- Crown of a ball-shaped indoor robot. It carries speaker, microphone and rear controls.
- Datum in mm: x across, y rearward, z up from the floor. Skin: radius 51 about (0, 0, 46), flatter behind the wheels, where it comes to 47.3; flush with the lower shell.
- Seam: z 43.5 at the rear; ahead of y -12 it rises forward at 7.5° from z 47.6. The lower shell's rear lip is 0.9 thick and 1.5 high, its outer face 1.1 inside the skin.
- Openings are cut by planes: visor 32.5 from the ball's centre, axis 16° up; wheels 37.7, axes 23° down.
- Chassis towers at (±16.5, ±17), z 72, with 2 mm screws from below.
- Speaker 23 x 4 at (0, 17), its gasket seated at z 82 and squeezed to 0.7. A strap across its back, at z 77.3, is held by 2 mm screws at (0, 2.8) and (0, 31.2). Soft microphone boot 5.8 x 2.6 at (24, 6), top at z 84.
- At the back: USB plug 12.4 x 6.5 at z 52.8; card 11 x 1 at z 59.3; port cover 16 x 21 x 1 at z 58.2, on a tether 2.6 across at z 65.5, whose 4.2 barb stops at y 44 when the cover is drawn out; power key 5 across at x 12.5, z 62.5; windows 4.6 across at x ±13.5, z 54.6.
- The 0.4 kg robot may fall 0.5 m.
- 50,000 a year.

This is a show surface with many fittings behind it, so I mould it in ABS with a 2 mm wall. The cavity forms the skin and the core forms everything inside.

All openings at the back point the same way, so one slide draws them. The port is 13 x 7. The card slot is 11.7 x 1.6 at its inner end and flares outward at 20°, which guides the card in. The cover lies in a rebate 1 deep.

At the rear seam the inside is cut away to leave a 1.0 skin, which passes outside the lower shell's lip with 0.1 play.

Four bosses, 4.4 across at the tip, reach down to the towers at z 72 and take the screws, so none shows on top. The speaker seats, through its gasket, on the end of a moulded ring 22.6 across. Ribs 1.2 thick tie that ring to the two rear bosses and to its own two screw bosses, which stiffens these four bosses in a fall. Sound leaves through 19 holes of 1.4.

The model, in CadQuery:

```python
"""Upper shell."""

import math
import cadquery as cq

BALL_R, CENTRE_Z, WALL = 51, 46, 2
FLANK_R, FLANK_AT, FLANK_BACK, FLANK_UP, FLANK_BLEND = 80, 47.3, 32, 10, 30  # flatter patch behind each wheel
CAMBER, FACE_TILT, SEAM_RISE = 23, 16, 7.5
WHEEL_CUT = 37.7
VISOR_CUT = 32.5
SEAM_Z, LIP_H, LIP_T, LIP_PLAY = 43.5, 1.5, 0.9, 0.1  # rear seam
DRAFT, RIB = 0.6, 1.2
PILOT_D = 1.6
BOSS_D = 4.4
TOWER_X = 16.5
TOWER_Y = 17
TOWER_Z = 72
BOND = 0.05
CARD_EDGE = 45.6
USB_W, USB_H, USB_Z = 13, 7, 52.8  # admits a USB-C plug's moulding
CARD_W, CARD_H, CARD_Z, CARD_FLARE, GUIDE_Y, GUIDE_Z = 11.4, 1.3, 59.3, 20, 46, 55  # a funnel leads a microSD card, 11 x 1, into its socket
COVER_W = 16
COVER_H = 21
COVER_Z = 58.2
COVER_T = 1
TETHER_Y = 44
TETHER_Z = 65.5
TETHER_D = 2.6
TETHER_BARB = 4.2
DOCK_X, DOCK_Z, DOCK_D = 13.5, 54.6, 4.6
BUTTON_X = 12.5
BUTTON_Z = 62.5
BUTTON_D = 5
BUTTON_PLAY = 0.3
SPEAKER_Y = 17
SPEAKER_D = 23
SPEAKER_T = 4
SPEAKER_SEAT = 82
SPEAKER_SCREW = 14.2
GASKET_FIT = 0.7
MIC_X = 24
MIC_Y = 6
MIC_Z = 84
BOOT_D = 5.6
BOOT_H = 2.6
SPEAKER_BACK = SPEAKER_SEAT - GASKET_FIT - SPEAKER_T


def sin(angle):
    return math.sin(math.radians(angle))


def cos(angle):
    return math.cos(math.radians(angle))


def tan(angle):
    return math.tan(math.radians(angle))


SIDES = (1, -1)
CENTRE = cq.Vector(0, 0, CENTRE_Z)
FACE = cq.Plane(CENTRE, xDir=(1, 0, 0), normal=(0, -cos(FACE_TILT), sin(FACE_TILT)))
WHEELS = [cq.Plane(CENTRE, xDir=(0, s, 0), normal=(s * cos(CAMBER), 0, -sin(CAMBER))) for s in SIDES]


def four(x, y, z=0):
    return [(a * x, b * y, z) for a in SIDES for b in SIDES]


def cone(bottom_r, top_r, height):
    """A cone that stands on z = 0."""
    return cq.Workplane(obj=cq.Solid.makeCone(bottom_r, top_r, height))


def boss(d, length):
    """A drafted boss that is d across at its tip and grows toward +z."""
    return cone(d / 2, d / 2 + length * tan(DRAFT), length)


def pilot(depth):
    """The cored, drafted hole of a thread-forming screw, with its lead-in."""
    mouth = PILOT_D / 2 + 0.03
    return cone(mouth, mouth - depth * tan(DRAFT), depth).union(cone(mouth + 0.3, mouth - 0.1, 0.4))


def rib(length, thick, height, draft=DRAFT):
    """A drafted rib along x, with its crest on z = 0."""
    grow = height * tan(draft)
    return (
        cq.Workplane("XY")
        .wedge(length + 2 * grow, height, thick + 2 * grow, grow, grow, length + grow, thick + grow,
               centered=(True, False, True))
        .rotate((0, 0, 0), (1, 0, 0), -90)
        .translate((0, 0, height))
    )


def sphere(radius):
    """A sphere about the body's centre, with its seam at the front."""
    return cq.Workplane("XY").sphere(radius).rotate((0, 0, 0), (0, 0, 1), -90).translate(CENTRE)


def beyond(plane, distance):
    """All that lies further than a distance along the plane's normal."""
    return cq.Workplane(plane).workplane(offset=distance).rect(4 * BALL_R, 4 * BALL_R).extrude(2 * BALL_R)


def ball(inset=0):
    """The body's skin, or a surface that lies so far inside it: a ball whose flanks blend into two flatter patches."""
    radius, blend, shift = BALL_R - inset, FLANK_BLEND - inset, FLANK_R - FLANK_AT
    near, far = BALL_R - FLANK_BLEND, FLANK_R - FLANK_BLEND
    lean = (far ** 2 - near ** 2 - shift ** 2) / (2 * shift * near)
    centre, run_out = cq.Vector(math.sqrt(1 - lean ** 2), lean) * near, math.degrees(math.acos(lean)) - 4
    start = centre + (centre + cq.Vector(0, shift)) * (blend / far)
    end = centre + cq.Vector(sin(run_out), cos(run_out)) * blend
    clear = end + cq.Vector(cos(run_out), -sin(run_out)) * 6
    scoop = (
        cq.Workplane("XZ")
        .moveTo(0, FLANK_AT - inset)
        .radiusArc((start.x, start.y), FLANK_R - inset)
        .radiusArc((end.x, end.y), blend)
        .lineTo(clear.x, clear.y)
        .lineTo(clear.x, FLANK_R)
        .lineTo(0, FLANK_R)
        .close()
        .revolve(360, (0, 0, 0), (0, 1, 0))
    )
    body = sphere(radius)
    for s in SIDES:
        out = cq.Vector(s * cos(FLANK_UP) * cos(FLANK_BACK), cos(FLANK_UP) * sin(FLANK_BACK), sin(FLANK_UP))
        flank = cq.Plane(CENTRE, xDir=cq.Vector(0, 0, 1).cross(out).cross(out), normal=out)
        body = body.cut(cq.Workplane(obj=scoop.val().moved(cq.Location(flank))))
    return body


def below_seam(rear_z=SEAM_Z):
    """All that lies under the shells' seam: slanted at the cheeks, level at the back."""
    far, step = 2 * BALL_R, 12
    return (
        cq.Workplane("YZ")
        .polyline([(-far, -far), (far, -far), (far, rear_z), (step, rear_z), (-step, CENTRE_Z + step * tan(SEAM_RISE)),
                   (-far, CENTRE_Z + far * tan(SEAM_RISE))])
        .close()
        .extrude(far, both=True)
    )


def hollow_ball():
    """The wall of both shells, open for the visor and the wheels."""
    wall = ball().cut(ball(WALL)).cut(beyond(FACE, VISOR_CUT))
    for wheel in WHEELS:
        wall = wall.cut(beyond(wheel, WHEEL_CUT))
    return wall


def on_back(y, x, z):
    """A workplane that looks out of the back."""
    return cq.Workplane(cq.Plane((x, y, z), xDir=(-1, 0, 0), normal=(0, 1, 0)))


def rounded(width, height, radius):
    return cq.Sketch().rect(width, height).vertices().fillet(radius)


def rear_openings():
    """USB port, card slot, their cover's rebate and tether, dock windows and power key, all drawn by one slide"""
    cover = (
        on_back(38, 0, COVER_Z)
        .placeSketch(rounded(COVER_W + 0.2, COVER_H + 0.2, 2.1))
        .extrude(BALL_R)
        .cut(sphere(BALL_R - COVER_T))
    )
    usb = on_back(CARD_EDGE, 0, USB_Z).placeSketch(rounded(USB_W, USB_H, 1.5)).extrude(6, taper=-DRAFT)
    card = on_back(CARD_EDGE, 0, CARD_Z).placeSketch(rounded(CARD_W, CARD_H, 0.3)).extrude(6, taper=-CARD_FLARE)
    holes = (
        on_back(38, 0, 0)
        .pushPoints([(0, TETHER_Z)])
        .circle(TETHER_D / 2 + 0.15)
        .pushPoints([(s * DOCK_X, DOCK_Z) for s in SIDES])
        .circle(DOCK_D / 2 + BOND)
        .pushPoints([(-BUTTON_X, BUTTON_Z)])
        .circle(BUTTON_D / 2 + BUTTON_PLAY)
        .extrude(BALL_R)
    )
    return cover.union(usb).union(card).union(holes)


speaker_screws = [(0, SPEAKER_Y + s * SPEAKER_SCREW, SPEAKER_BACK) for s in SIDES]
screws = four(TOWER_X, TOWER_Y, TOWER_Z) + speaker_screws
reach = 26

inside = (
    rib(2 * TOWER_X, RIB, reach)
    .union(rib(2 * SPEAKER_SCREW, RIB, reach).rotate((0, 0, 0), (0, 0, 1), 90))
    .translate((0, SPEAKER_Y, SPEAKER_SEAT - 3))
)
for point in screws:
    inside = inside.union(boss(BOSS_D, reach).translate(point))

seat = (0, SPEAKER_Y, SPEAKER_SEAT)
inside = (
    inside.union(boss(SPEAKER_D - 0.4, reach).translate(seat))
    .cut(cone(SPEAKER_D / 2 - 1.5, SPEAKER_D / 2 - 1.5 - reach * tan(DRAFT), reach).translate(seat))
    .cut(cone(SPEAKER_D / 2 + 0.25, SPEAKER_D / 2 + 0.1, 5).translate((0, SPEAKER_Y, SPEAKER_SEAT - 5)))
)

boot = (MIC_X, MIC_Y, MIC_Z - BOOT_H)
inside = (
    inside.union(boss(BOOT_D + 2, reach).translate(boot))
    .cut(cq.Workplane("XY").circle(BOOT_D / 2).extrude(BOOT_H).translate(boot))
    .cut(cone(2, 1.8, 12).translate(boot))
)

for width, y, z in ((COVER_W + 1, GUIDE_Y, GUIDE_Z), (TETHER_BARB + 2, TETHER_Y, TETHER_Z - 3)):  # the card's guide and the barb's seat
    inside = inside.union(rib(width, 10, reach).translate((0, y + 5, z)))

for x, y, z in screws:
    depth = min(17, CENTRE_Z + math.sqrt((BALL_R - WALL) ** 2 - x * x - y * y) - z)
    inside = inside.cut(pilot(depth).translate((x, y, z)))
inside = inside.intersect(ball(WALL / 2))

rebate = ball(WALL - LIP_T - LIP_PLAY).cut(beyond(cq.Plane.named("XY"), SEAM_Z + LIP_H + 0.2))

# speaker grille and microphone hole
grille = (
    cq.Workplane("XY", origin=seat)
    .circle(0.7)
    .polarArray(3.3, 0, 360, 6)
    .circle(0.7)
    .polarArray(6.6, 0, 360, 12)
    .circle(0.7)
    .pushPoints([(MIC_X, MIC_Y - SPEAKER_Y)])
    .circle(0.6)
    .extrude(reach)
)

shell = hollow_ball().cut(below_seam()).cut(rebate).union(inside).cut(rear_openings()).cut(grille)

result = shell
```
